A pipe crawler's chassis has two side rails. This part ties their front ends together and carries the pivot of the front track arms.

Datum: x from the centreline, z from the ground, y = 0 at the rails' end faces, forward positive.

- Rail ends: 13 mm wide, centred at x ±51.5, z 93 to 146. M5 threads at z 105.5 and 138.5, and a 4 mm dowel at z 129.5.
- Arm pivot: a 12 mm sleeve at x 0, z 63. It is 17.7 mm long under a 25 mm flange, and must clamp this part and 10 mm of arms behind it with 0.3 mm to spare.
- A forward camera port lies behind, on x 0, z 129. Leave a 34 mm circle open before it.
- Lift links sweep past at x ±60.
- Load at the pivot: 540 N upward; 130 N downward when the crawler is lifted.
- Dirty water. 40 a year.

The sleeve sets the thickness: 17.7 + 0.3 − 10 = 8 mm. That makes this a flat plate, milled from aluminium 6061-T6 with every feature reached from the front, then anodised against the water.

It spans 116 mm, 2 mm inside each link. A V notch in the top keeps metal 19 mm from the port's axis, so the 34 mm circle is free. Below the rails the outline narrows to a rounded tip round the pivot.

Taken as a beam between the rails, the plate sees 540 × 103 / 4 = 13.9 N m. The 40 mm of metal between bore and notch carries that at about 7 MPa. Only 2 mm remains under the bore, which is acceptable because the large load pushes up; the 130 N hangs on the 6 mm walls beside it.

Four M5 counterbores are 4 mm deep, which leaves 4 mm under the heads. Two dowel holes of 4.02 mm at z 129.5 locate the plate on the rails. The lower screws get no such pair at z 114.5: the rails have no dowel there, so it would locate nothing.

CAD program (FreeCAD, mm):

```python
"""Front plate. The notch clears the front port. Here y runs rearward, and the rails' end faces are at y = 45."""

import math

import FreeCAD as App
import Part
from FreeCAD import Vector

Y = Vector(0, 1, 0)
SIDES = (1, -1)
CLEAR = {2: 2.4, 2.5: 2.9, 3: 3.4, 4: 4.5, 5: 5.5, 6: 6.6, 8: 8.4}
COUNTERBORE = {2: 4.3, 2.5: 5.2, 3: 6.2, 4: 7.6, 5: 9.5, 6: 11}
ARM_PIVOT = (0, 63)
FRONT_PLATE_Y = (37, 45)
RAIL_X, RAIL_Z = (45, 58), (93, 146)
END_SCREWS = [(s * sum(RAIL_X) / 2, z) for s in SIDES for z in (105.5, 138.5)]


def on_y(y, points):
    return [Vector(x, y, z) for x, z in points]


def outline(points, y):
    """A face at y through the points (x, z); the third number rounds that corner."""
    corners = on_y(y, [p[:2] for p in points])
    arcs = []
    for i, corner in enumerate(corners):
        r = points[i][2]
        back = (corners[i - 1] - corner).normalize()
        ahead = (corners[(i + 1) % len(corners)] - corner).normalize()
        inward = (back + ahead).normalize()
        half_angle = back.getAngle(ahead) / 2
        length = r / math.tan(half_angle)
        middle = corner + inward * (r / math.sin(half_angle) - r)
        arcs.append((corner + back * length, middle, corner + ahead * length))
    edges = []
    for i, (start, middle, end) in enumerate(arcs):
        edges.append(Part.LineSegment(arcs[i - 1][2], start).toShape())
        edges.append(Part.Arc(start, middle, end).toShape())
    return Part.Face(Part.Wire(edges))


def drill(points, way, d, depth):
    """Tools for holes that run along way from the points."""
    return [Part.makeCylinder(d / 2, depth, p, way) for p in points]


def counterbore(points, way, m, depth, sunk):
    return drill(points, way, COUNTERBORE[m], sunk) + drill(points, way, CLEAR[m], depth)


def mirrored(half):
    return half + [(-u, *rest) for u, *rest in reversed(half) if u]


profile = outline([(0, 101, 17)] + mirrored([(42, RAIL_Z[1], 3), (RAIL_X[1], RAIL_Z[1], 5), (RAIL_X[1], 95, 7), (38, 95, 2), (36, 102, 1.6), (31, 102, 1.6), (31, 92, 4), (0, 44, 13)]), FRONT_PLATE_Y[0])
plate = profile.extrude(Y * (FRONT_PLATE_Y[1] - FRONT_PLATE_Y[0]))

holes = counterbore(on_y(FRONT_PLATE_Y[0], END_SCREWS), Y, 5, 8, 4)
holes += drill(on_y(FRONT_PLATE_Y[0], [(x, z - 9) for x, z in END_SCREWS if z > 120]), Y, 4.02, 8)  # one dowel in each rail, under its upper screw
holes += drill(on_y(FRONT_PLATE_Y[0], [ARM_PIVOT]), Y, 12, 8)

result = plate.cut(holes).removeSplitter()
Part.show(result)
```
